- Job: end the swing of a truck's steering tiller at 90° to either side.
- Datum: the tiller's vertical axis, and the rim of a fixed steel tube round it, 112 mm inside diameter.
- A lug turns with the tiller. It is 16 wide, reaches from radius 39 to 54, and stands from 8.5 below the rim to 1.5 above it. Straight ahead, it points to -y.
- The turning plate's underside is 1.5 above the rim. Cables lie in the tube from 12 below the rim downward. The tiller's shaft head has a radius of 30.
- Load: 250 N sideways at 785 mm from the axis, at either end.
- Indoors, dry. 120 a year.

The hand force makes 250 x 0.785 = 196 N·m, and the stop has to take it close to the axis. One piece can serve both ends: half a ring inside the tube, on the side away from the lug. Its ends are cut back to y = 8, half the lug's width, so the lug's flanks seat on them at exactly 90°.

I cut it by laser from 8 mm S355 plate. The outer radius of 55.5 stays 0.5 inside the tube's own, and the tube backs the arc along its whole length for welding. The inner radius of 47.5 leaves 17.5 to the shaft head and gives the lug 7.2 of overlap, since at y = 8 the inner edge lies at x = 46.8. At a mean lever of 50.4 the force is 3.9 kN on 7.2 x 8 = 58 mm², or 68 MPa, low for this steel. Set flush with the rim, the arc clears the turning plate by 1.5 and stays above the cables.

An outer radius of 56 would leave the arc no play in the tube. In a bore of 111.6 its corners would jam 1.5 short of their place, and the swing would end nearly 2° early. At 55.5 the arc still has 0.3 to spare in that bore, and the weld bridges the gap. The arc is tacked with the gap even all along: pushed back against the tube, it would let the tiller swing half a degree too far.

The model, in CadQuery:

```python
"""Stop arc. Lies in the fixed tube, here called the collar; the tiller's lug meets its ends.

z = 0 is the arc's underside, 8 below the tube's rim; the tiller's axis is z.
"""

import cadquery as cq

STEM_TOP = 358
TURRET_COLLAR, STOP_ARC, STOP_LUG_W = (120, 4, STEM_TOP - 1.5), (47.5, 8), 16  # diameter, wall, top; inner radius, thickness
ARC_GAP = 0.5  # lets the arc into a tube that is under size; the weld bridges it

d, wall, _ = TURRET_COLLAR
inner_radius, thickness = STOP_ARC

below_ends = (
    cq.Workplane("XY")
    .box(2 * d, d, thickness, centered=(True, False, False))
    .translate((0, STOP_LUG_W / 2 - d, 0))
)

result = (
    cq.Workplane("XY")
    .circle(d / 2 - wall - ARC_GAP)
    .circle(inner_radius)
    .extrude(thickness)
    .cut(below_ends)
)
```
